The power supplies and controls of a grill, about 4.5 kg, should be wired on the bench and then go into the cabinet as one unit. Design what carries them.

The datum is the lower front standoff, u to the rear and v up. Four M5 standoffs, 14 high: u 0 and 145, v 0 and 696. The door's opening runs from u −44 to 197 and v −184 to 710.

To be fixed:
- main board on M3 posts: u −2.5 and 147.5, v 580 and 670
- five drive units, M4: u −19, 25, 69, 113 and 157, each at v 433 and 543
- 48 V supply, M4 threads in its back: u −2.5 and 147.5, v 318 and 368
- 24 V supply, M3 threads in its back: u −22.5 and 82.5, v 169.5 and 246.5
- relay, M4: u 150, v 184.2 and 231.8
- top hat rail, M4: u −32.5 and 177.5, v 71

A flat plate is enough, since every unit bolts to one face. It is 3.04 mm stainless 304, laser cut, with its threads made in a jig.

The opening is 241 mm wide, so the plate is 235 wide and 720 high and goes in after a small sideways shift. Its corners are rounded by 5 mm. Four holes of 5.5 take the screws into the standoffs.

The fixings follow from where the threads are. The two supplies have theirs in their backs, so they get clearance holes of 4.5 and 3.4, and are screwed on from behind while the plate is on the bench. Drivers, relay and rail are screwed on from the front, into 14 clinch nuts M4 in holes of 5.4, so each can be changed with the plate in place. The board's posts screw into M3 threads, which find six turns in 3 mm.

The model, in CadQuery:

```python
"""Mounting plate, in the grill's coordinates: the lower front standoff is at y = 575, z = 247; u runs along +y and v along +z. The units stand on the face toward -x."""

import cadquery as cq

BOTH = (-1, 1)


def square(centre, pitch, other):
    y, z = centre
    return [(y + a * pitch / 2, z + b * other / 2) for a in BOTH for b in BOTH]


WALL = 3.04
CLEAR = {3: 3.4, 4: 4.5, 5: 5.5, 6: 6.6, 8: 9, 10: 11, 12: 13.5}
CLINCH = {3: (4.2, 6.3, 1.5), 4: (5.4, 7.9, 2)}  # self-clinching nuts, for threads in thin sheet: hole, body, height
POST = 57.15
POST_X = -337.5
SPACER_THICK = 25.4
CAB_IN = POST_X - POST / 2 - SPACER_THICK
CAB_Y = (505, 790)
CAB_MID = sum(CAB_Y) / 2
PANEL_X, PANEL_Y, PANEL_Z = CAB_IN - 14 - WALL, (530, 765), (235, 955)  # face of the mounting plate
PANEL_SCREWS = [(y, z) for y in (575, 720) for z in (247, 943)]
BOARD_Z = 872
DRIVER_Y, CHOPPER_Y, DRIVER_Z, SUPPLY_Z, RAIL_Z = (556, 600, 644, 688), 732, 735, (590, 455), 318

BOARD_POSTS = square((CAB_MID, BOARD_Z), 150, 90)
DRIVER_SCREWS = [(y, DRIVER_Z + s * 55) for y in (*DRIVER_Y, CHOPPER_Y) for s in BOTH]
DRIVE_SUPPLY_SCREWS = square((CAB_MID, SUPPLY_Z[0]), 150, 50)
LOGIC_SUPPLY_SCREWS = square((605, SUPPLY_Z[1]), 105, 77)
RELAY_SCREWS = [(725, SUPPLY_Z[1] + s * 23.8) for s in BOTH]
DIN_SCREWS = [(CAB_MID + s * 105, RAIL_Z) for s in BOTH]

result = (
    cq.Workplane("YZ", origin=(PANEL_X, 0, 0))
    .moveTo(sum(PANEL_Y) / 2, sum(PANEL_Z) / 2)
    .rect(PANEL_Y[1] - PANEL_Y[0], PANEL_Z[1] - PANEL_Z[0])
    .extrude(WALL)
    .edges("|X")
    .fillet(5)
    .pushPoints(PANEL_SCREWS)
    .circle(CLEAR[5] / 2)
    .cutBlind(WALL)
    .pushPoints(BOARD_POSTS)
    .circle(3 / 2)
    .cutBlind(WALL)
    .pushPoints(DRIVER_SCREWS + RELAY_SCREWS + DIN_SCREWS)
    .circle(CLINCH[4][0] / 2)
    .cutBlind(WALL)
    .pushPoints(DRIVE_SUPPLY_SCREWS)
    .circle(CLEAR[4] / 2)
    .cutBlind(WALL)
    .pushPoints(LOGIC_SUPPLY_SCREWS)
    .circle(CLEAR[3] / 2)
    .cutBlind(WALL)
)
```
